In a drone motor the outer magnet ring turns, and this cap joins the ring, the shaft and the propeller. Heights start at the upper bearing's face, in mm. The bearing's inner ring is 3.2 across at its face, and only that may be touched. The steel magnet ring is 18 outside, with a 16.8 bore open at its top, which is at 1.6; the magnets inside need a stop at 0.5. A 2 mm shaft, 2.016 at its seat, is pressed in up to 3.5, where the propeller seats on a face about 8.4 across with two M2 screws 5 apart, reaching 2.5 deep. Peak torque is 21 mN·m and speed reaches 50,000 rpm. The motor hangs upside down, so the lift of 2.8 N presses the cap onto the bearing. The coils end just below the cap and need cooling air. Yearly need: 20,000.

Runout is what matters at 50,000 rpm, so the shaft bore and the ring's spigot are turned in one chucking. The material is 7075-T6, light and strong enough for small threads; the windows are milled and the cap is anodised.

A nose 3 mm across rests on the bearing's inner ring and passes the lift to it. The spigot is 16.83 mm, a 0.03 mm press in the ring. The flange above it stops the ring's top, and the flat underside stops the magnets at 0.5 mm.

Three curved windows, 2.8 mm wide, let air reach the coils. The spokes between them are 3.1 mm at the narrowest and nearly 2 mm thick. Peak torque puts only 21 / 6.1 / 3 = 1.1 N on each.

The hub gives the propeller its 8.4 mm seat. Its two M2 threads run 3 mm, right through, so screws reaching 2.5 mm stay clear of the coils.

The part in FreeCAD (millimetres):

```python
"""Bell cap. Carries the flux ring on three spokes; its hub is the propeller's seat, with two M2 holes 5 apart. The upper bearing's face is at z = 9."""

import math
import FreeCAD as App
import Part
from FreeCAD import Vector

M2 = 2
BASE_L = 9
BELL_D = 18
BELL_BORE = 16.8
BELL_Z = (3.6, 10.6)
CAP_Z, CAP_RIM_Z, CAP_CONE_Z, PROP_SEAT, CAP_HUB_D, CAP_NOSE_D, PRESS = 9.5, 11.1, 11.6, 12.5, 8.4, 3, 0.03
CAP_WINDOW = (6.1, 2.8, 62)  # radius, width, angle between the round ends
SHAFT_D = 2
PROP_SCREWS = 5


def spin(section):
    """The section (radius, z) of a turned shape."""
    points = [Vector(r, 0, z) for r, z in section]
    return Part.Face(Part.makePolygon(points + points[:1]))


def polar(radius, angle):
    """The point at radius and angle (degrees) in the XY plane."""
    a = math.radians(angle)
    return Vector(radius * math.cos(a), radius * math.sin(a), 0)


def cap_window():
    """One of the three cooling windows between the cap's spokes."""
    radius, width, angle = CAP_WINDOW
    start, end = 90 - angle / 2, 90 + angle / 2
    inner, outer = radius - width / 2, radius + width / 2
    start_tip = polar(radius, start) + polar(width / 2, start - 90)
    end_tip = polar(radius, end) + polar(width / 2, end + 90)
    arcs = [
        Part.Arc(polar(outer, start), polar(outer, 90), polar(outer, end)),
        Part.Arc(polar(outer, end), end_tip, polar(inner, end)),
        Part.Arc(polar(inner, end), polar(inner, 90), polar(inner, start)),
        Part.Arc(polar(inner, start), start_tip, polar(outer, start)),
    ]
    return Part.Face(Part.Wire([arc.toShape() for arc in arcs]))


spigot = (BELL_BORE + PRESS) / 2
cap = spin([(SHAFT_D / 2, BASE_L), (CAP_NOSE_D / 2, BASE_L), (CAP_NOSE_D / 2, CAP_Z), (spigot - 0.15, CAP_Z), (spigot, CAP_Z + 0.15), (spigot, BELL_Z[1]), (BELL_D / 2, BELL_Z[1]),
            (BELL_D / 2, CAP_RIM_Z), (CAP_HUB_D / 2, CAP_CONE_Z), (CAP_HUB_D / 2, PROP_SEAT), (SHAFT_D / 2, PROP_SEAT)]).revolve(Vector(0, 0, 0), Vector(0, 0, 1), 360)

window = cap_window().translated(Vector(0, 0, BASE_L)).extrude(Vector(0, 0, PROP_SEAT - BASE_L))
for turn in (0, 120, 240):
    cap = cap.cut(window.rotated(Vector(0, 0, 0), Vector(0, 0, 1), turn))
for side in (1, -1):
    cap = cap.cut(Part.makeCylinder(M2 / 2, PROP_SEAT - CAP_Z, Vector(side * PROP_SCREWS / 2, 0, CAP_Z)))

result = cap
Part.show(result)
```
